Three gears in line turn the gripper of a robot built twelve times a year, and need a case between the wrist's housing and a front cover. From the roll axis and the housing's front face: a 72 mm gear sits on the axis, a 30 mm idler 48 mm above it on an 8 mm pin, and a 30 mm pinion at 75 mm, all between 6.4 and 19.6 mm forward; the hollow shaft is 49.5 mm across where it passes, its bearing's 58 mm outer ring ends level with the face and must be kept in, and the pinion's shaft is 12 mm. The housing has four M4 threads on 67 mm, the gearmotor behind has four M3 on 25 mm, the cover supports the pin's front end, and at the peak of 30 N m the idler pushes on its pin with 1.7 kN; grease stays in and rain out.

The gears' centre distances are the heart of it, so the pin's hole, the motor's screws and the mounting holes are all machined in one piece of 6061-T6, milled from a block on both sides.

A 6 mm floor does three jobs. Its 54 mm opening lets the shaft through but overlaps the 58 mm bearing ring and holds it in. The idler's pin presses into a 7.98 mm hole, where half the 1.7 kN gives 18 MPa. The screws to housing and motor are countersunk in it, since the gears run only 0.4 to 1 mm above.

The cavity follows the gears, with 2.5 mm round the large one and 1.5 mm round the small ones, so little grease fills it. The wall is 6.5 mm at the large gear, just enough for M3 cover screws along its middle. Seven of them press the cover on its sealant. The case is 20 mm deep, which leaves the gears the same room under the cover.

The model, in build123d:

```python
"""Roll gear case. z runs forward along the roll axis and y up toward the pinion; the housing's front face lies at z = 62."""

from functools import cache
from math import acos, atan2, cos, degrees, dist, radians, sin, tan
from build123d import *

def polar(radius, angle, centre=(0, 0)):
    return centre[0] + radius * cos(radians(angle)), centre[1] + radius * sin(radians(angle))


def circle_of(d, count, first=0, centre=(0, 0)):
    return [polar(d / 2, first + 360 * k / count, centre) for k in range(count)]


def shifted(points, by):
    return [(p[0] + by[0], p[1] + by[1], *p[2:]) for p in points]


def on(z, points):
    return [(x, y, z) for x, y in points]


PITCH = {3: 0.5, 4: 0.7, 5: 0.8, 6: 1, 8: 1.25, 10: 1.5, 12: 1.5, 16: 1, 20: 1.5, 32: 1.5}  # from M12 up, the fine threads of glands, vents and buttons
CLEARANCE = {3: 3.4, 4: 4.5, 5: 5.5, 6: 6.6, 8: 9}
ROLL_LUG = 45
ROLL_FRONT = 62
CASE_FRONT = 82
ROLL_M, ROLL_TEETH, IDLER_TEETH = 1.5, 46, 18
IDLER_Y = ROLL_M * (ROLL_TEETH + IDLER_TEETH) / 2
ROLL_MOTOR_Y = IDLER_Y + ROLL_M * IDLER_TEETH
ROLL_SCREWS = circle_of(67, 4, 45)
ROLL_MOTOR_SCREWS = circle_of(25, 4, 45)
CASE_SCREWS = [polar(41.8, a) for a in (30, 150, 210, 270, 330)] + [polar(21.3, a, (0, ROLL_MOTOR_Y)) for a in (30, 150)]
CUT = Mode.SUBTRACT
DOWN = (0, 0, -1)


def closed(runs, z=0):
    """The face inside runs of one point (a corner) or three (an arc), joined by straight lines. It looks up."""
    runs = [[Vector(*p, z) for p in run] for run in runs]
    edges = []
    for run, after in zip(runs, runs[1:] + runs[:1]):
        if len(run) == 3:
            edges.append(Edge.make_three_point_arc(*run))
        if (after[0] - run[-1]).length > 1e-5:
            edges.append(Edge.make_line(run[-1], after[0]))
    face = Face(Wire(edges))
    return face if face.normal_at().Z > 0 else -face


def outline(*corners, z=0):
    """A polygon. A third number rounds that corner, or chamfers it if it is negative."""
    runs = []
    for before, corner, after in zip(corners[-1:] + corners[:-1], corners, corners[1:] + corners[:1]):
        here, size = Vector(*corner[:2]), (corner[2] if len(corner) > 2 else 0)
        back, ahead = (Vector(*before[:2]) - here).normalized(), (Vector(*after[:2]) - here).normalized()
        half = acos(max(-1, min(1, back.dot(ahead)))) / 2
        if size > 0:
            points = [here + back * (size / tan(half)), here + (back + ahead).normalized() * (size / sin(half) - size), here + ahead * (size / tan(half))]
            runs.append([(p.X, p.Y) for p in points])
        else:
            runs += [[(p.X, p.Y)] for p in ([here - back * size, here - ahead * size] if size else [here])]
    return closed(runs, z)


def wrap_angles(circles):
    """Where a band that runs anticlockwise round circles (x, y, r) meets and leaves each. A negative r lies outside the band."""
    leave = [degrees(atan2(b[1] - a[1], b[0] - a[0]) - acos((a[2] - b[2]) / dist(a[:2], b[:2]))) for a, b in zip(circles, circles[1:] + circles[:1])]
    return [(meet, meet + ((out - meet + 1e-6) % 360 if c[2] >= 0 else -((meet - out) % 360))) for c, meet, out in zip(circles, leave[-1:] + leave[:-1], leave)]


def wrapped(*circles, z=0):
    """The face inside a band round circles."""
    return closed([[polar(c[2], t, c) for t in ((a, (a + b) / 2, b) if c[2] and abs(b - a) > 0.01 else (a,))] for c, (a, b) in zip(circles, wrap_angles(circles))], z)


def slot(a, b, width, z=0):
    return wrapped((*a, width / 2), (*b, width / 2), z=z)


def section(*corners):
    """Half the section of a round piece, from corners (diameter, z) and an optional chamfer."""
    return Plane.XZ * outline(*[(c[0] / 2, c[1], *(-size for size in c[2:])) for c in corners])


def sink_tool(points, way, *steps):
    """Takes a round tool of steps (diameter, depth) out of the piece at each point."""
    tool = Solid.revolve(section((0, 0), *steps, (0, steps[-1][1])), 360, Axis.Z)
    add([Plane(p, z_dir=way).location * tool for p in points], mode=CUT)


def drill(points, d, depth, way=DOWN):
    sink_tool(points, way, (d, 0), (d, depth))


def tap(points, m, depth, way=DOWN):
    """A blind thread, with its core hole two pitches deeper."""
    core = round(m - PITCH[m] + 0.01, 1)
    sink_tool(points, way, (m, 0), (m, depth), (core, depth), (core, depth + 2 * PITCH[m]))


def countersink(points, m, depth, way=DOWN, sunk=0):
    """For ISO 10642 heads, flush or sunk below the face."""
    across = 2.24 * m + 2 * sunk
    sink_tool(points, way, (across, 0), (CLEARANCE[m], (across - CLEARANCE[m]) / 2), (CLEARANCE[m], depth))


def gear_case_outline(z):
    return wrapped((0, 0, ROLL_LUG), (45, 54, -22), (0, ROLL_MOTOR_Y, 26), (-45, 54, -22), z=z)


@cache
def make_roll_gear_case():
    floor = ROLL_FRONT + 6
    with BuildPart() as p:
        extrude(gear_case_outline(ROLL_FRONT), CASE_FRONT - ROLL_FRONT)
        with BuildSketch(Plane.XY.offset(floor)):
            Circle(38.5)
            add(slot((0, 20), (0, ROLL_MOTOR_Y), 33))
        extrude(amount=CASE_FRONT - floor, mode=CUT)
        drill([(0, 0, floor)], 54, 6)
        drill([(0, IDLER_Y, floor)], 7.98, 6)
        drill([(0, ROLL_MOTOR_Y, floor)], 14.5, 6)
        countersink(on(floor, ROLL_SCREWS), 4, 6)
        countersink(on(floor, shifted(ROLL_MOTOR_SCREWS, (0, ROLL_MOTOR_Y))), 3, 6)
        tap(on(CASE_FRONT, CASE_SCREWS), 3, 7)
    return p.part


result = make_roll_gear_case()
```
